One side of a hand reel for a 70 m tether: this plate carries one end of the drum, stands on the ground and holds an electronics box outside. 60 a year, used wet, carried by hand, and light.

Seen from outside, datum at ground level under the drum's axis (across, up):
- Drum bush: 26.1 mm shank, 9.5 mm long, at (0, 124), which must sit tight.
- Drum flange: 190 mm across, 14 mm inside the plate's inner face.
- Three tie rods to the opposite side at (0, 227), (86, 9) and (−86, 9), each ending in a steel bush with a 7.1 mm shank, 10 mm long, which must sit tight.
- Electronics box: four M4 screws from outside at (±26, 124 ± 17).
- Locking plunger, M12 × 1.5, at (−23.5, 49.6); it holds 50 N sideways, and 86 N when a snatch meets the locked drum.
- Nylon brake screw, M5, at (27.7, 38.9).

The drum's pull is 60 N, plus about 50 N from the crank, shared by two sides. With all the tether out, a snatch pulls the drum with 180 N.

The steel bushes are 10 mm long, so the plate is 10 mm thick and they end flush. In HDPE that weighs about 0.2 kg; aluminium would weigh nearly three times as much. HDPE also doesn't rot, rust or need paint.

A snatch pulls the empty drum 37.1 mm off its axis, and the plunger holds it at 78 mm, with 180 × 37.1/78 = 86 N. Even if both forces pulled the same way and this side took the whole 266 N, the drum bush would press on its hole with 266/(26 × 9.5) = 1.08 MPa.

The foot is 208 mm wide to take the lower rods, and a 12 mm high arch in its middle leaves two feet that stand on uneven ground. Above, the plate narrows in a wide curve to a rounded top at 245 mm, round the upper rod. The outer edge is rounded by 2 mm for the hand.

The drum bush's hole is 26.0 mm and those for the rod bushes are 7.0 mm, so the shanks, 0.1 mm larger, press in. Box, plunger and brake screw thread directly into the plate; 10 mm of thread is enough for these loads and saves inserts. The plunger's is loaded most: 86 N, 22 mm from the thread's middle, press on it with up to 86/(12 × 10) + 6 × 86 × 22/(12 × 10²) = 10 MPa, and HDPE yields at over 20 MPa.

Everything is milled from sheet from one side, then tapped. Six further round openings of 17 to 25 mm lighten the plate.

CAD program (FreeCAD, mm):

```python
"""Box plate."""

import math
import FreeCAD as App
import Part
from FreeCAD import Vector

NZ = Vector(0, 0, -1)
REEL_AXIS = 124
PLATE_T = 10
ROD_D = 7
ROD_AT = [(0, 227), (86, 9), (-86, 9)]
PLATE_OUTLINE = [(50, 12, 4), (50, 0, 2), (112, 0, 7), (42, 82, 110), (28, 245, 28)]  # x, y, corner radius
PLATE_HOLES = [(0, 179, 25), (25, 76, 22), (-25, 76, 22), (0, 35, 17), (53, 35, 17), (-53, 35, 17)]
EDGE_R = 2
FLANGE_RINGS = [(78, 13, 16, 5), (48.5, 23, 7, 34)]  # radius, hole, count, first angle
REEL_BUSH_D = 26
DRAG_R, DRAG_ANGLE = 89.5, -72
LOCK_HOLE = 11
BOX_SCREWS = [(x, y) for x in (26, -26) for y in (17, -17)]


def polar(r, angle):
    return r * math.cos(math.radians(angle)), r * math.sin(math.radians(angle))


DRAG_AT = (polar(DRAG_R, DRAG_ANGLE)[0], REEL_AXIS + polar(DRAG_R, DRAG_ANGLE)[1])
FLANGE_HOLES = [(*polar(r, first + k * 360 / count), d) for r, d, count, first in FLANGE_RINGS for k in range(count)]
LOCK_AT = (FLANGE_HOLES[LOCK_HOLE][0], REEL_AXIS + FLANGE_HOLES[LOCK_HOLE][1])


def rounded_outline(corners):
    """A polygon of (x, y, corner radius)."""
    points = [Vector(x, y, 0) for x, y, r in corners]
    arcs = []
    for i, (x, y, r) in enumerate(corners):
        corner = points[i]
        back = (points[i - 1] - corner).normalize()
        ahead = (points[(i + 1) % len(points)] - corner).normalize()
        half_angle = back.getAngle(ahead) / 2
        reach = r / math.tan(half_angle)
        middle = (back + ahead).normalize() * (r / math.sin(half_angle) - r)
        arcs.append((corner + back * reach, corner + middle, corner + ahead * reach))
    edges = []
    for i, (start, middle, end) in enumerate(arcs):
        edges.append(Part.Arc(start, middle, end).toShape())
        edges.append(Part.LineSegment(end, arcs[(i + 1) % len(arcs)][0]).toShape())
    return Part.Face(Part.Wire(edges))


def mirrored(half):
    return [*half, *[(-x, *rest) for x, *rest in half[::-1]]]


def plate_outline():
    return rounded_outline(mirrored(PLATE_OUTLINE))


def hole(x, y, d):
    return Part.makeCylinder(d / 2, PLATE_T + 2, Vector(x, y, -PLATE_T - 1))


def reel_plate():
    plate = plate_outline().extrude(NZ * PLATE_T)
    top_edges = [e for e in plate.Edges if e.CenterOfMass.z > -0.01]
    plate = plate.makeFillet(EDGE_R - 0.01, top_edges)
    for x, z, d in [*PLATE_HOLES, (0, REEL_AXIS, REEL_BUSH_D)]:
        plate = plate.cut(hole(x, z, d))
    for x, z in ROD_AT:
        plate = plate.cut(hole(x, z, ROD_D))
    return plate


BOX_PLATE_THREADS = [*[(x, REEL_AXIS + y, 4) for x, y in BOX_SCREWS], (*DRAG_AT, 5), (*LOCK_AT, 12)]

plate = reel_plate()
for x, z, thread in BOX_PLATE_THREADS:
    plate = plate.cut(hole(x, z, thread))

result = plate
Part.show(result)
```
